- Hides the link and cuff pivot on the outside of a wearer's thigh, so that clothes and fingers don't catch.
- Datum: the link's hinge axis; x fore and aft, y up, z away from the thigh.
- Link: bar 24 mm wide, z = -5.5 to -1, down to y = -134.5. Near the top it is thicker: up to z = 5.8 round the hinge, down to y = -4.5, then up to z = 2.2 from y = -9.4 to -18, and then it thins down to y = -45.
- M3 threads in the bar's edges at y = -13, z = -1.5. A 2.2 mm tapping screw comes through the bar from the thigh side at y = -78.
- The pivot's flange, 24 mm across, turns at y = -116, up to z = 2.55.
- The hinge fork reaches 4.5 mm from the axis, and the link swings 90° outward against it.
- Loads: knocks and wiping only.
- Annual quantity: 1,000.

Nothing structural is asked, so this is a thin shell: PC-ABS, injection moulded, 2 mm thick, open toward the thigh and at the top.

It is 11 mm deep, which leaves 0.95 mm over the turning flange. Along the bar it is 28.4 mm wide and fits the metal closely. Carried straight on, that width would leave only 0.1 mm beside the flange, so the cover widens to 50 mm at the pivot. The foot closes 0.5 mm beyond the bar's end.

The top stops 7.5 mm from the hinge axis, 3 mm clear of the fork when the link stands out square.

Two screws through the sides hold the top. A small boss with a 1.7 mm pilot hole meets the bar at y = -78 and takes the third, so no screw shows on the outer face. Side cores form the edge holes. The walls have 0.6° of draft, and a 4 mm radius keeps the rim from snagging.

The part in FreeCAD (millimetres):

```python
"""Thigh cover."""

import math
import FreeCAD as App
import Part
from FreeCAD import Vector

LEFT, RIGHT = 1, -1  # here only signs, for the cover's side walls at +x and -x
SIDES = (LEFT, RIGHT)
CLEAR = {2: 2.4, 2.5: 2.9, 3: 3.4, 4: 4.5, 5: 5.5, 6: 6.6}
LINK_L = 116
LINK_T = 11
BAR_T = 4.5
BAR_IN, BAR_OUT = -LINK_T / 2, BAR_T - LINK_T / 2
EDGE_SCREW = (-13, -1.5)
BOSS_Y = -78
SHROUD_HALF = [(14.2, -7.5, 0), (14.2, -70, 90), (25, -LINK_L, 40), (25, -LINK_L - 21, 14)]
SHROUD_WALL, SHROUD_EDGE = 2, 4


def outline(corners, z):
    """A polygon whose corners (x, y, radius) are rounded."""
    points = [Vector(x, y, z) for x, y, _ in corners]
    bends = []
    for i, (_, _, radius) in enumerate(corners):
        point = points[i]
        if not radius:
            bends.append((point,))
            continue
        back = (points[i - 1] - point).normalize()
        ahead = (points[(i + 1) % len(points)] - point).normalize()
        half_angle = back.getAngle(ahead) / 2
        reach = radius / math.tan(half_angle)
        middle = (back + ahead).normalize() * (radius / math.sin(half_angle) - radius)
        bends.append((point + back * reach, point + middle, point + ahead * reach))
    edges = []
    for i, bend in enumerate(bends):
        edges.append(Part.LineSegment(bends[i - 1][-1], bend[0]).toShape())
        if len(bend) == 3:
            edges.append(Part.Arc(*bend).toShape())
    return Part.Wire(edges)


def symmetric(half):
    return [*half, *[(-x, *rest) for x, *rest in half[::-1]]]


def shroud_outline(inset, z):
    top, neck, hip, foot = SHROUD_HALF
    slide = inset * math.tan(math.atan2(hip[0] - neck[0], neck[1] - hip[1]) / 2)
    corners = [
        (top[0] - inset, top[1] + 10, 0),
        (neck[0] - inset, neck[1] - slide, neck[2] + inset),
        (hip[0] - inset, hip[1] - slide, hip[2] - inset),
        (foot[0] - inset, foot[1] + inset, foot[2] - inset),
    ]
    return outline(symmetric(corners), z)


def shroud_body(inset):
    """The thigh cover's outside (inset 0) or the room within it, which runs out at the top."""
    top_y = SHROUD_HALF[0][1]
    height = LINK_T - inset
    top_z = BAR_IN + height
    lean = height * math.tan(math.radians(0.6))
    body = Part.makeLoft([shroud_outline(inset, BAR_IN), shroud_outline(inset + lean, top_z)], True, True)
    rim = [e for e in body.Edges if e.CenterOfMass.z > top_z - 0.01 and e.CenterOfMass.y < top_y]
    body = body.makeFillet(SHROUD_EDGE - inset, rim)
    if not inset:
        end = Part.makeBox(80, 40, 80, Vector(-40, 0, -40))
        end.Placement = App.Placement(Vector(0, top_y, BAR_IN), App.Rotation(Vector(0, 1, 0), Vector(0, 1, 0.02)))
        body = body.cut(end)
    return body


def shroud_boss():
    return Part.makeCone(2.4, 2.6, LINK_T - BAR_T - SHROUD_WALL, Vector(0, BOSS_Y, BAR_OUT))


def shroud_pilot():
    return Part.makeCylinder(1.7 / 2, 5, Vector(0, BOSS_Y, BAR_OUT))


EDGE_SCREWS = [
    Part.makeCylinder(CLEAR[3] / 2, SHROUD_WALL + 1, Vector(s * SHROUD_HALF[0][0], *EDGE_SCREW), Vector(-s, 0, 0))
    for s in SIDES
]

outside, room, boss = shroud_body(0), shroud_body(SHROUD_WALL), shroud_boss()
part = outside.cut(room)
part = part.fuse(boss).removeSplitter()
part = part.cut(shroud_pilot())
for screw in EDGE_SCREWS:
    part = part.cut(screw)

result = part.removeSplitter()
Part.show(result)
```
